Behind the first slit of an ion source stands a second slit plate, which sorts the beam better by angle the farther away it is, and two posts have to hold it there. From the first plate's upper face, each post stands over a ceramic bush, 3.97 mm across and 0.64 mm proud, which locates it but must not be clamped; an M2.5 screw comes up through the bush to 4.64 mm and pulls with about 800 N. On top go the 0.38 mm second plate, a 1 mm lock washer and an M3 x 6 screw with a 2.4 mm head, all within the 21.7 mm to the end of the cavity. No gas may be trapped, as the posts work at 10⁻⁵ mbar; 1,200 a year.

Of the 21.7 mm available, plate, washer and screw head take 3.8 mm. A 16 mm post uses most of the rest and leaves 1.9 mm free at the cavity's end.

The post is 5.5 mm bright 304L bar, turned to length and drilled through. It is tapped M2.5 from below and M3 from above, the M3 to a depth of 6.5 mm; its screw enters 4.6 mm.

A counterbore at the foot, 4 mm across and 1 mm deep, fits over the bush with 0.03 mm of play, so the bush places the post. It is 0.36 mm deeper than the bush stands proud, so the clamp passes through the steel rim and never loads the bush. Less its vent slot, that rim has 10.8 mm² of area, and 800 N gives 74 MPa, against about 170 MPa yield.

The two screws close the bore at both ends, with 6.7 mm of empty room between their tips. A 1 mm hole through one side at mid-height opens this room to the vacuum.

The counterbore needs a vent of its own: a plain rim would seat on the first plate all round and, with the M2.5 screw filling the bore above, shut in the 0.36 mm gap over the bush. A slot through one side of the rim, 0.5 mm wide and 1 mm deep, runs up to the counterbore's floor and opens this gap to the vacuum. It takes only 0.4 mm² from the rim.

The part in CadQuery (millimetres):

```python
"""Pillar. Tapped M3 above and M2.5 below, where it sits over the bush; a cross hole vents the room between the screws,
and a slot in the rim the gap over the bush."""

import cadquery as cq

PILLAR_D = 5.5
PILLAR_L = 16
M3 = 3
PILLAR_VENT, PILLAR_CORE, PILLAR_THREAD, PILLAR_SOCKET = 1, 2.5, 6.5, 1
PILLAR_SLOT = 0.5  # width; as deep as the socket
DOWEL_D = 4

vent = (
    cq.Workplane("ZX")
    .center(PILLAR_L / 2, 0)
    .circle(PILLAR_VENT / 2)
    .extrude(PILLAR_D)
)

rim_slot = (
    cq.Workplane("XY")
    .center(0, PILLAR_D / 2)
    .rect(PILLAR_SLOT, PILLAR_D)
    .extrude(PILLAR_SOCKET)
)

pillar = (
    cq.Workplane("XY")
    .circle(PILLAR_D / 2)
    .circle(PILLAR_CORE / 2)
    .extrude(PILLAR_L)
    .faces(">Z")
    .workplane(origin=(0, 0, PILLAR_L))
    .hole(M3, PILLAR_THREAD)
    .faces("<Z")
    .workplane(origin=(0, 0, 0))
    .hole(DOWEL_D, PILLAR_SOCKET)
    .cut(vent)
    .cut(rim_slot)
)

result = pillar
```
